Please design the top of the drone's nose. It keeps rain off a circuit board and three modules that give off about 14 W, and it has to let that heat out.

From the middle of the front beam, x forward, z up, in mm: the beam's top is at z = 30. The lower tub meets the cover at z = 0, along (106, ±160), (200, ±118), (248, ±70). The board and its plugs reach x = 62. A radar stands at x = 90 on a round base, 100.7 across at z = 72, with a foam ring of 114 outside and 8 high round it, from z = 68. The ring should seal at about 30% squeeze. A load cell and the container's lug occupy the middle, up to 40 each side, behind x = 11. Radar and load cell stand on an aluminium channel that lies on the beam and over the board, from x = -16 to 130, y = ±57, z = 30 to 56. A 14 mm hole in it at x = 48, y = 0 leads the radar's cable down to the board. The radar's base lies flat on the channel out to 46.7 mm from its axis; beyond that its edge is rounded. Arm hinges stand outside y = ±135, up to z = 40. Two 16 mm camera lenses look forward at y = ±35, z = 0.

Make 20,000 a year, flame-retardant.

Heat has to leave, yet the board must stay dry, so the air openings go as far forward as possible. Each side of the front slope has nine slots of 3.7 × 18.7 mm, which narrow to 3.6 × 18.6 mm inside. They begin more than 90 mm ahead of the board's plugs, so rain falls into the tub and not on the electronics.

A neck surrounds the radar. At the foam its bore is 110 mm, which leaves 4.6 mm for a ring 6.7 mm thick, or 31% squeeze. The radar itself stays on the frame and isn't loaded by the cover.

The rear edge has a bay for load cell and lug, 104 mm wide at the bottom and 94 mm at the roof. It leaves the roof open behind x = 15; rain that falls in there lands in the radar's channel. That doesn't yet keep the board dry: the cable's hole reaches 42 + 7 = 49 mm from the radar's axis, 2.3 mm past the flat of the base, so water in the channel can run under the rounded edge and drip on the plugs. A bead of silicone sealant on the channel, all round the foot of the base, must close this gap. Windows in the skirt clear the hinges.

The shell is moulded in PC-ABS V0, 2 mm thick, and opens downward. Two wells at y = ±92 take 4.2 mm tapping screws into the beam, and two bosses near the front take the tub's screws.

CAD program (CadQuery, mm):

```python
"""Nose cover."""

import math
import cadquery as cq

BOTH = (1, -1)


def tan(degrees):
    return math.tan(math.radians(degrees))


WALL = 2
DRAFT = 1
CLEAR = {3: 3.4, 4: 4.5, 5: 5.5, 6: 6.6}
PILOT = {2.9: 2.3, 4.2: 3.3}
BEAM_H = 60
SHELL_R, NOSE_SEAM, NOSE_ROOF = 10, 0, 93
PLAN = [(-50, 180), (62, 180), (200, 118), (248, 70)]
RISE = [(50, 1.7), (NOSE_ROOF, 66)]
SLOPES = [((248, 0, 34), (0.42, 0, 1)), ((200, 118, 22), (0.45, 0.7, 1))]
COVER_SCREW_Y = 92
NOSE_SCREWS = [(216, -72), (216, 72)]
VENTS, VENT_PITCH, NOSE_VENT_AT = 9, 8, (191, 42)
RADAR_NECK_Z = 64
RADAR_X = 90
RADOME_D = 102
VISION_BASE = 70


def pad(length, width, centre, start, end, draft=0, r=0):
    """Extrudes a rectangle between two heights; draft narrows it toward the end."""
    profile = cq.Sketch().rect(length, width)
    if r:
        profile = profile.vertices().fillet(r)
    plane = cq.Plane((*centre, start), (1, 0, 0), (0, 0, math.copysign(1, end - start)))
    return cq.Workplane(plane).placeSketch(profile).extrude(abs(end - start), taper=draft)


def post(centre, d, start, end, draft=0):
    """A round boss, d across at its start."""
    tip = d / 2 - abs(end - start) * tan(draft)
    return (
        cq.Workplane("XZ", origin=(*centre, 0))
        .polyline([(0, start), (d / 2, start), (tip, end), (0, end)])
        .close()
        .revolve(360, (0, 0), (0, 1))
    )


def trim(body, point, normal):
    """Takes off all that lies beyond a plane."""
    return body.cut(cq.Workplane(cq.Plane(point, normal=normal)).rect(5000, 5000).extrude(5000))


def faceted(facets, inset):
    """The solid behind all these facets (point, normal) and their twins across y = 0, each moved in by inset."""
    solid = cq.Workplane().box(2000, 2000, 2000)
    for (x, y, z), (a, b, c) in facets:
        for side in BOTH if b else (1,):
            normal = cq.Vector(a, b * side, c).normalized()
            solid = trim(solid, cq.Vector(x, y * side, z) - normal * inset, normal)
    return solid.solids().val()


def walls(plan, rise):
    """Facets that stand on a half outline and step in by rise: (z, inset)."""
    corners = [(plan[0][0], 0), *plan, (plan[-1][0], 0)]
    facets = []
    for a, b in zip(corners, corners[1:]):
        out = cq.Vector(a[1] - b[1], b[0] - a[0], 0).normalized()
        for (z0, in0), (z1, in1) in zip(rise, rise[1:]):
            facets.append(((a[0] - out.x * in0, a[1] - out.y * in0, z0), (out.x, out.y, (in1 - in0) / (z1 - z0))))
    return facets


def swollen(solid, r):
    """A faceted solid grown by r, which rounds its edges."""
    skin = max(solid.shell([], r, kind="arc").Shells(), key=lambda s: s.Area())
    return cq.Workplane(obj=cq.Solid.makeSolid(skin))


facets = walls(PLAN, [(NOSE_SEAM, 0), *RISE])
del facets[1]  # the wall toward the hopper has no chamfer
facets += [((0, 0, NOSE_ROOF), (0, 0, 1)), ((0, 0, NOSE_SEAM - 30), (0, 0, -1)), *SLOPES]
core = faceted(facets, SHELL_R)


def shell_body(inset=0):
    """The cover as one solid, running on past its seam."""
    return swollen(core, SHELL_R - inset)


def brow(x):
    """The height of the nose cover's front slope."""
    (front, _, z), (fall, _, _) = SLOPES[0]
    return z + fall * (front - x)


within = shell_body(WALL / 2)  # bosses end inside the wall
recess = shell_body(0.5)

cover = shell_body().cut(shell_body(WALL))
cover = trim(cover, (0, 0, NOSE_SEAM), (0, 0, -1))

# Openings in the skirt, over the corner blocks and hinges
for side in BOTH:
    cover = cover.cut(pad(163, 116, (11.5, 162 * side), -5, 45, 3))

for side in BOTH:
    # a sunk screw seat that reaches from the skin to the face it is screwed to
    centre, seat = (0, COVER_SCREW_Y * side), BEAM_H / 2
    cover = cover.union(post(centre, 10 + 2 * WALL, seat, NOSE_ROOF, -DRAFT).intersect(within))
    cover = cover.cut(post(centre, 10, seat + WALL, NOSE_ROOF + 1, -DRAFT))
    cover = cover.cut(post(centre, CLEAR[4], seat, seat + WALL))

    x, y = NOSE_VENT_AT[0], NOSE_VENT_AT[1] * side  # grilles, sunk in the front slope well ahead of the cable board
    cover = cover.cut(pad(VENTS * VENT_PITCH + 6, 27, (x, y), brow(x) + 20, brow(x) - 20, 3, 4).cut(recess))
    for slot in (x + (k - VENTS // 2) * VENT_PITCH for k in range(VENTS)):
        cover = cover.cut(pad(4, 19, (slot, y), brow(slot) + 2, brow(slot) - 5, 3, 1.5))

# Room for the front load cell and the hopper's lug
cover = cover.cut(pad(90, 104, (-25, 0), -5, 100, 3, 8))

# Radar neck
cover = cover.union(post((RADAR_X, 0), RADOME_D + 9 + 2 * WALL, 100, RADAR_NECK_Z, DRAFT).intersect(within))
cover = cover.cut(post((RADAR_X, 0), RADOME_D + 9, 100, 60, DRAFT))

# Lens notches
for side in BOTH:
    cover = cover.cut(
        cq.Workplane("YZ", origin=(240, VISION_BASE / 2 * side, NOSE_SEAM)).circle(17 / 2).extrude(15)
    )

# Seam bosses, with moulded holes for tapping screws
for centre in NOSE_SCREWS:
    cover = cover.union(post(centre, 5.6, NOSE_SEAM, NOSE_SEAM + 60, -0.5).intersect(within))
    cover = cover.cut(post(centre, PILOT[2.9], NOSE_SEAM, NOSE_SEAM + 9, 0.55))

result = cover
```
